A boiler's condensate drains into a cup that must always hold a water seal against flue gas. This part is the cup's lid and leads the condensate in.

- Datum: the drain's axis, at the top face of the boiler's 1 mm steel floor; x along the cup.
- Floor: a 33 mm hole at the datum; M4 threads at x = -32 and 72, driven from below.
- Above: the sump's underside at z = 5, with a 23 mm drain hole. A foam ring, 42 mm outside, 19.5 inside and 8 thick, must seal the sump to both floor and lid.
- Below: the cup's rim at z = -5.1, opening 80 × 40 mm with round ends, centred at x = 20. A gasket lies on it, clamped to 1.6 mm.
- The cup's well is about 28 mm wide, its bottom at z = -92. The overflow at x = 40 stands up to z = -9.
- Water seal: 50 mm or more. Acid condensate, warm.
- 30,000 a year.

Acid and warmth suit polypropylene, and one injection moulding can join plate, tube and seats.

The dip tube ends at z = -84, 8 mm above the well's bottom so that it doesn't choke. Against the overflow at -9 that gives a seal of 75 mm. Its bore narrows from 16.5 to 13.3 mm, because a core this long needs 1° of draft to pull out.

The plate is 2.5 mm thick and lies under the floor. On it a round seat, 32 mm across and 1 mm high, fills the floor's hole and comes flush with the top. The foam ring then presses on seat and floor alike, squeezed from 8 to 5 mm. The tube's upper end passes through the ring and 2.5 mm into the sump's drain. Condensate that runs down the drain's wall first fills the narrow gap round the tube, where the ring holds it, then spills over the tube's rim and inside.

Under the plate a 4 mm skirt, 79.6 × 39.6 mm, centres gasket and cup. Two 4.5 mm holes take the screws.

The part in CadQuery (millimetres):

```python
"""Trap lid. The floor's top face, z = 0 in the brief, is at z = 100 here."""

from math import radians, tan
import cadquery as cq

T = 1
FLOOR = 100  # floor of the sealed compartment
M4_CLEAR = 4.5
WALL = 2.5  # mouldings
TRAP_PITCH = 40
DIP_Z = 16
TRAP_SEAT = 32  # on the trap's lid, flush with the floor: the sump presses one seal on both
TRAP_TOP = FLOOR - T - WALL
SUMP_Z = FLOOR + 5
TRAP_EARS = [(TRAP_PITCH / 2 + s * 52, 0) for s in (-1, 1)]


def rod(z, way, d, length, taper):
    """A round boss that starts at z and narrows by taper a side."""
    end = d / 2 - length * tan(radians(taper))
    return cq.Workplane(obj=cq.Solid.makeCone(d / 2, end, length, cq.Vector(0, 0, z), cq.Vector(0, 0, way)))


def slab(length, width, z, height, taper):
    """A slot lofted up or down from z, narrowing by taper a side."""
    less = abs(height) * tan(radians(taper))
    return (
        cq.Workplane("XY", origin=(TRAP_PITCH / 2, 0, z))
        .slot2D(length, width)
        .workplane(offset=height)
        .slot2D(length - 2 * less, width - 2 * less)
        .loft(ruled=True)
    )


top = SUMP_Z + 2.5

flange = (
    cq.Workplane("XY", origin=(TRAP_PITCH / 2, 0, TRAP_TOP))
    .rect(TRAP_EARS[1][0] - TRAP_EARS[0][0] + 16, 54)
    .extrude(WALL)
    .edges("|Z")
    .fillet(20)
    .faces(">Z")
    .workplane(origin=(0, 0, 0))
    .pushPoints(TRAP_EARS)
    .hole(M4_CLEAR)
)

result = (
    flange
    .union(rod(FLOOR - T, 1, TRAP_SEAT, T, 5))
    .union(slab(TRAP_PITCH + 39.6, 39.6, TRAP_TOP, -4, 2))  # locates gasket and cup
    .cut(slab(TRAP_PITCH + 35.6, 35.6, TRAP_TOP - 4, 4, 2))
    .union(rod(TRAP_TOP, -1, 20.5, TRAP_TOP - DIP_Z, 1))
    .union(rod(TRAP_TOP, 1, 20.5, top - TRAP_TOP, 0.55))
    .cut(rod(top, -1, 16.5, top - DIP_Z, 1))
)
```
